A drone presses a probe on walls with a boom. This part joins the boom to a lower tube that leads back into the aircraft. Datum: the point where the boom's axis crosses the part's front plane.

- Boom: 16 mm tube, pointing forward and 4° up; its rear end is 22 mm behind the datum.
- Lower tube: 16 mm, level, its axis 24.5 mm below the datum. Its front end is 12 mm behind the front plane, and it runs aft.
- Both tubes are permanent.
- A 4 mm gel hose and a 1.8 mm lead come out of the boom. The lead goes on into the lower tube. The hose leaves downwards, through a 14 x 7 mm slot cut vertically through the lower tube, 33 mm behind the front plane.
- Load: a 10 N push at up to 18° to the boom, so 9.5 N along it and 3.1 N across it, 178 mm ahead.
- The pod begins 72 mm behind the front plane.
- Outdoors. 40 a year.

Two bores at slightly different angles, with a passage between them, would be awkward to machine, so the block is sintered in nylon. It lies on its side in the printer, and the load from boom to lower tube runs along the layers.

The tubes are bonded. Both bores are 16.4 mm, which leaves 0.2 mm all round for epoxy, and their mouths are chamfered. The boom sits 22 mm deep and the lower tube 32 mm. The worst moment at the front face is 3.1 x 178 = 550 N·mm.

The block is 21 mm wide, 44 mm long and 49 mm high. That leaves 2.3 mm of wall beside the bores and over 6 mm between them.

Behind the boom's end is a 12 mm wide chamber where hose and lead turn down. A 14 x 7 mm slot runs from it through the lower bore and out of the underside, in line with the slot in the tube.

CAD program (FreeCAD, mm):

```python
"""Boom block. Steps the boom up from the lower tube; both are bonded in. Hose and probe lead turn down in its chamber.

Drawn in the aircraft's place: x is its left, y points aft, z up. The brief's datum is at (0, -234, 74.5).
"""

import math
import FreeCAD as App
import Part
from FreeCAD import Vector

TUBE_D = 16
BOOM_RISE, BOOM_Z = 4, 74.5
BOOM_BLOCK_X, BOOM_BLOCK_YS, BOOM_BLOCK_ZS, BOOM_SEAT = 10.5, (-234, -190), (39, 88), 22
BOND_BORE = 16.4  # as printed, with room for the epoxy round both tubes
STUB_Z, STUB_YS = 50, (-222, -121)  # the lower tube, from the block into the pod
STUB_SLOT_Y = -201
STUB_SLOT = (14, 7)
Y = Vector(0, 1, 0)
BOOM_BACK = Vector(0, math.cos(math.radians(BOOM_RISE)), -math.sin(math.radians(BOOM_RISE)))

(front, back), (under, top) = BOOM_BLOCK_YS, BOOM_BLOCK_ZS

# Outer profile: rounded lower corners, chamfered upper corners
radius, chamfer = 1, 2
side = BOOM_BLOCK_X
inner = side - radius
bend = radius * math.sin(math.radians(45))
right_arc = Part.Arc(Vector(inner, front, under),
                     Vector(inner + bend, front, under + radius - bend),
                     Vector(side, front, under + radius)).toShape()
upper = Part.makePolygon([
    Vector(side, front, under + radius),
    Vector(side, front, top - chamfer),
    Vector(side - chamfer, front, top),
    Vector(-side + chamfer, front, top),
    Vector(-side, front, top - chamfer),
    Vector(-side, front, under + radius),
])
left_arc = Part.Arc(Vector(-side, front, under + radius),
                    Vector(-inner - bend, front, under + radius - bend),
                    Vector(-inner, front, under)).toShape()
base = Part.LineSegment(Vector(-inner, front, under), Vector(inner, front, under)).toShape()
profile = Part.Face(Part.Wire([right_arc, *upper.Edges, left_arc, base]))
block = profile.extrude(Y * (back - front))

# Bores for the boom and the lower tube
boom_start = Vector(0, front, BOOM_Z) - BOOM_BACK  # 1 mm ahead of the front face
block = block.cut(Part.makeCylinder(BOND_BORE / 2, BOOM_SEAT + 1, boom_start, BOOM_BACK))
block = block.cut(Part.makeCylinder(BOND_BORE / 2, back - STUB_YS[0], Vector(0, STUB_YS[0], STUB_Z), Y))

# Lead-ins at both mouths
block = block.cut(Part.makeCone(TUBE_D / 2 + 1.4, TUBE_D / 2, 2, boom_start, BOOM_BACK))
block = block.cut(Part.makeCone(TUBE_D / 2 + 1.4, TUBE_D / 2, 2, Vector(0, back + 1, STUB_Z), Y * -1))

# Chamber between the two bores
chamber_y, chamber_z = front + BOOM_SEAT - 1.5, STUB_Z + TUBE_D / 2 + 2
block = block.cut(Part.makeBox(12, back - 4 - chamber_y, top - 8 - chamber_z, Vector(-6, chamber_y, chamber_z)))

# Slot up through the underside, long way fore and aft
r = STUB_SLOT[1] / 2
y0 = STUB_SLOT_Y - STUB_SLOT[0] / 2 + r
y1 = STUB_SLOT_Y + STUB_SLOT[0] / 2 - r
slot = Part.Wire([
    Part.LineSegment(Vector(r, y0, under), Vector(r, y1, under)).toShape(),
    Part.Arc(Vector(r, y1, under), Vector(0, y1 + r, under), Vector(-r, y1, under)).toShape(),
    Part.LineSegment(Vector(-r, y1, under), Vector(-r, y0, under)).toShape(),
    Part.Arc(Vector(-r, y0, under), Vector(0, y0 - r, under), Vector(r, y0, under)).toShape(),
])
block = block.cut(Part.Face(slot).extrude(Vector(0, 0, BOOM_Z - under)))

result = block
Part.show(result)
```
